Grippers bolt to this piece at the end of a 270 kg robot.

Tool side: ISO 9409-1-160-6-M10, so six M10 on 160 mm, a 100 H7 centring bore and a 10 H7 dowel hole. The tool face is the datum.

Robot side: the reducer's output, a 130 mm spigot with its face 27 mm behind the datum, twelve M10 threads on 80 mm and two 8 mm dowels on 112 mm. The reducer's fixed case comes up to 34 mm behind the datum inside 156 mm diameter, and its screw heads, on 174 mm, to 30 mm.

A hardened notch piece for finding the joint's zero goes into the rim, 12 mm behind the datum, opposite the dowel hole. Its shank is 8 mm across and 6 long. Peak twist is 2.2 kN m. Grippers are changed often. 400 a year.

The screws ask for steel. Twelve M10 at 48 kN hold the twist by friction: 12 × 48 × 0.15 × 0.04 = 3.5 kN m, against 2.2. Each head then presses with about 450 MPa, which aluminium wouldn't stand. I turn the flange from 42CrMo4 and blacken it.

The rim is 190 mm across, against the standard's 200, since tools centre in the bore; it is 18 thick. That gives the tool's M10 threads 1.8 diameters, enough for many changes, and leaves 12 mm over the reducer's screw heads. Behind it a 146 mm hub reaches back to 30 mm, with a recess 3 mm deep that centres on the 130 mm spigot.

The reducer's screws sink into the floor of the centring bore, so nothing stands above the tool face. Since the spigot centres the flange, the holes for the two 8 mm dowels get 0.2 mm of room; tight ones would fight it. The notch piece has a blind hole in the rim.

The model, in CadQuery:

```python
"""Tool flange."""

import math
import cadquery as cq

CLEAR = {10: 11}
NOTCH = (8, 6)
FLANGE_D, FLANGE_CIRCLE, FLANGE_PILOT = 190, 160, 100  # ISO 9409-1-160-6-M10
REDUCER = {
    "A6": ((156, -23, 20), (190, 16), (16, 174, 8), (130, -23, 27, 22), (12, 80, 10)),
}


def polar(r, angle):
    return r * math.cos(math.radians(angle)), r * math.sin(math.radians(angle))


def ring(count, d, start=0.0):
    """Points evenly round a bolt circle."""
    return [polar(d / 2, start + 360 * k / count) for k in range(count)]


def corners(points):
    """An outline's corners, with those that carry a third number chamfered by it."""
    out = []
    for before, p, after in zip([points[-1], *points], points, [*points[1:], points[0]]):
        here = cq.Vector(p[0], p[1])
        ways = [(cq.Vector(q[0], q[1]) - here).normalized() * p[2] for q in (before, after)] if len(p) > 2 else [cq.Vector()]
        out += [((here + way).x, (here + way).y) for way in ways]
    return out


def radii(profile):
    """A turned profile of (diameter, z[, chamfer]) as (radius, z)."""
    return corners([(p[0] / 2, *p[1:]) for p in profile])


def turn(profile):
    """Revolves a profile of (diameter, z[, chamfer])."""
    return cq.Workplane("XZ").polyline(radii(profile)).close().revolve(360, (0, 0, 0), (0, 1, 0))


def dowel_hole(d, depth):
    """Blind reamed hole, with the point of its drill."""
    return turn([(0, 4), (d, 4), (d, -depth), (0, -depth - 0.3 * d)])


CARRIER_DOWELS = {"A6": (8, ring(2, 112))}  # diameter, places
CARRIER_PLAY = 0.2  # of these dowels in the driven piece, which a pilot centres
A6_GAUGE_BACK = 12
PROFILE = {
    "Tool flange": [(0, -27), (REDUCER["A6"][3][0], -27), (REDUCER["A6"][3][0], -30, 0.5), (146, -30, 1), (146, -18), (FLANGE_D, -18, 1), (FLANGE_D, 0, 1), (FLANGE_PILOT, 0, 1), (FLANGE_PILOT, -8), (0, -8)],
}
FLANGE_SCREWS, FLANGE_DOWEL = ring(6, FLANGE_CIRCLE, 30), [(FLANGE_CIRCLE / 2, 0)]
A6_NOTCH = (-FLANGE_D / 2, 0, -A6_GAUGE_BACK)  # A6 is mastered at 45 degrees


def make_tool_flange():
    count, circle, _ = REDUCER["A6"][4]
    flange = (
        turn(PROFILE["Tool flange"])
        .copyWorkplane(cq.Workplane("XY", origin=(0, 0, -8)))
        .pushPoints(ring(count, circle, 180 / count))
        .cboreHole(CLEAR[10], 17.5, 10)
        .copyWorkplane(cq.Workplane("XY"))
        .pushPoints(FLANGE_SCREWS + FLANGE_DOWEL)
        .hole(10)
    )
    dowel_d, places = CARRIER_DOWELS["A6"]
    dowel = dowel_hole(dowel_d + CARRIER_PLAY, 12).rotate((0, 0, 0), (1, 0, 0), 180)
    for x, y in places:
        flange = flange.cut(dowel.translate((x, y, -27)))
    notch = dowel_hole(NOTCH[0], NOTCH[1] + 2).rotate((0, 0, 0), (0, 1, 0), -90)
    return flange.cut(notch.translate(A6_NOTCH))


result = make_tool_flange()
```
